A round floor robot needs a loose top cover that the owner lifts off to reach the dust bin. It is the face that people see.

Datum: centre of the body, y forward, z from the floor.
- The deck's top is at z 79.5. Behind y = -10.5 the body's radius is 175.
- In front, a bumper's lip lies at z 79.6. Its inner edge has a radius of 162.5 about (0, 2). The lip slides 3.5 mm rearward and must move freely, with that edge hidden.
- A fixed turret at (0, 65) has a collar of 43.9 radius at z 80.
- Four magnets of 6 x 2 lie in 9.5 mm holes of the deck at (±114, 96) and (±140, -70), faces at z 78.
- Foam touch pads stand at x -19, 0 and 19, y 126, to z 80.5 when free. Fingers must find them.
- A switch in the deck at (70, 58) has a bezel of 18 x 10 that stands to z 79.9.
- The lidar looks out from z 83 upward.

400,000 a year.

The cover has to come off by hand, hide the bumper's edge and never rub on it. I mould it in ABS as a 2 mm plate from z 80 to 82, below the lidar's view.

Behind, it follows the body at 175 radius. In front it steps in to 165, which just covers the lip's inner edge at y = 164.5. A rim 0.5 high rests on the deck along the rear only, so 0.4 stays free over the bumper.

Four rings under the plate hold magnets that meet the deck's magnets face to face. The rings are 9 mm across in holes of 9.5, so they also locate the cover.

The turret's hole is 89 mm across, 0.6 clear of the collar, and flares toward the top. Three dimples, 0.3 deep, mark the keys. The flat underside squeezes the touch pads by 0.5, which keeps them in contact. The top edges are rounded by 1.4.

The cover's edge gives fingers no hold against the magnets: it overhangs the rim by only 0.3, and the gap over the bumper is 0.4. So the rim has a gap 17 wide at (134, -112), for a tab of soft woven ribbon, 15 wide and 0.3 thick. Tape 0.1 thick bonds it under the plate over a length of 20, which leaves it 0.1 clear of the deck. Another 15 hang out to pull on, down the wall and below the lidar's view. A pull there parts the nearest magnets first.

CAD program (FreeCAD, mm):

```python
"""Lid."""

import math
import FreeCAD as App
import Part
from FreeCAD import Vector

SIDES = (-1, 1)  # left, right
BODY_R = 175
DECK_TOP = 79.5
LID_Z, LID_TOP, LID_FRONT_R, LID_HOLE = 80, 82, 165, 89
SHOULDER_Y = -10.5  # where the shell ends behind the bumper
TAB_ANGLE, TAB_GAP = 320, 17  # where the pull tab passes the rim, and the width left free for it
TURRET_Y = 65
KEYS = [(-19, 126), (0, 126), (19, 126)]
MAGNETS = [(s * x, y) for x, y in ((114, 96), (140, -70)) for s in SIDES]


def polar(r, angle, z=0):
    return Vector(r * math.cos(math.radians(angle)), r * math.sin(math.radians(angle)), z)


def sector(r0, r1, a0, a1, z):
    middle = (a0 + a1) / 2
    return Part.Face(Part.Wire([
        Part.Arc(polar(r0, a0, z), polar(r0, middle, z), polar(r0, a1, z)).toShape(),
        Part.LineSegment(polar(r0, a1, z), polar(r1, a1, z)).toShape(),
        Part.Arc(polar(r1, a1, z), polar(r1, middle, z), polar(r1, a0, z)).toShape(),
        Part.LineSegment(polar(r1, a0, z), polar(r0, a0, z)).toShape(),
    ]))


def corner_arc(centre, r, start, end):
    """The short arc between two points around a centre."""
    toward = (start - centre) + (end - centre)
    toward.normalize()
    return Part.Arc(start, centre + toward * r, end).toShape()


def shoulder(side, outer_r=4, inner_r=2):
    """The rounded step from the front rim to the body rim: its edges and its two ends."""
    y = SHOULDER_Y + inner_r
    r = LID_FRONT_R + inner_r
    inner = Vector(side * math.sqrt(r**2 - y**2), y, LID_Z)
    front_end = Vector(inner.x * LID_FRONT_R / r, inner.y * LID_FRONT_R / r, LID_Z)
    y = SHOULDER_Y - outer_r
    r = BODY_R - outer_r
    outer = Vector(side * math.sqrt(r**2 - y**2), y, LID_Z)
    body_end = Vector(outer.x * BODY_R / r, outer.y * BODY_R / r, LID_Z)
    p0 = Vector(inner.x, SHOULDER_Y, LID_Z)
    p1 = Vector(outer.x, SHOULDER_Y, LID_Z)
    edges = [
        corner_arc(inner, inner_r, front_end, p0),
        Part.LineSegment(p0, p1).toShape(),
        corner_arc(outer, outer_r, p1, body_end),
    ]
    return edges, front_end, body_end


left, left_front, left_body = shoulder(-1)
right, right_front, right_body = shoulder(1)
front = Part.Arc(left_front, Vector(0, LID_FRONT_R, LID_Z), right_front).toShape()
body = Part.Arc(right_body, Vector(0, -BODY_R, LID_Z), left_body).toShape()
top = Part.Face(Part.Wire(Part.sortEdges([front, body] + left + right)[0]))
lid = top.extrude(Vector(0, 0, LID_TOP - LID_Z))
lid = lid.makeFillet(1.4, [e for e in lid.Edges if e.CenterOfMass.z > LID_TOP - 0.01])

half_gap = math.degrees(TAB_GAP / 2 / (BODY_R - 3))
for a0, a1 in ((186, TAB_ANGLE - half_gap), (TAB_ANGLE + half_gap, 354)):  # the ribbon, bonded under the plate, leaves between the two
    ribbon = sector(BODY_R - 3, BODY_R - 0.3, a0, a1, DECK_TOP)
    lid = lid.fuse(ribbon.extrude(Vector(0, 0, LID_Z - DECK_TOP)))

hole = LID_HOLE / 2
lid = lid.cut(Part.makeCylinder(hole, 0.8, Vector(0, TURRET_Y, LID_Z)))
lid = lid.cut(Part.makeCone(hole, hole + 2, LID_TOP - LID_Z - 0.8, Vector(0, TURRET_Y, LID_Z + 0.8)))
for x, y in KEYS:  # touch keys
    lid = lid.cut(Part.makeCone(4, 5.5, 0.3, Vector(x, y, LID_TOP - 0.3)))
for x, y in MAGNETS:  # magnet seats
    base = Vector(x, y, LID_Z - 2)
    lid = lid.fuse(Part.makeCylinder(9 / 2, 2, base).cut(Part.makeCylinder(6 / 2, 2, base)))

result = lid.removeSplitter()
Part.show(result)
```
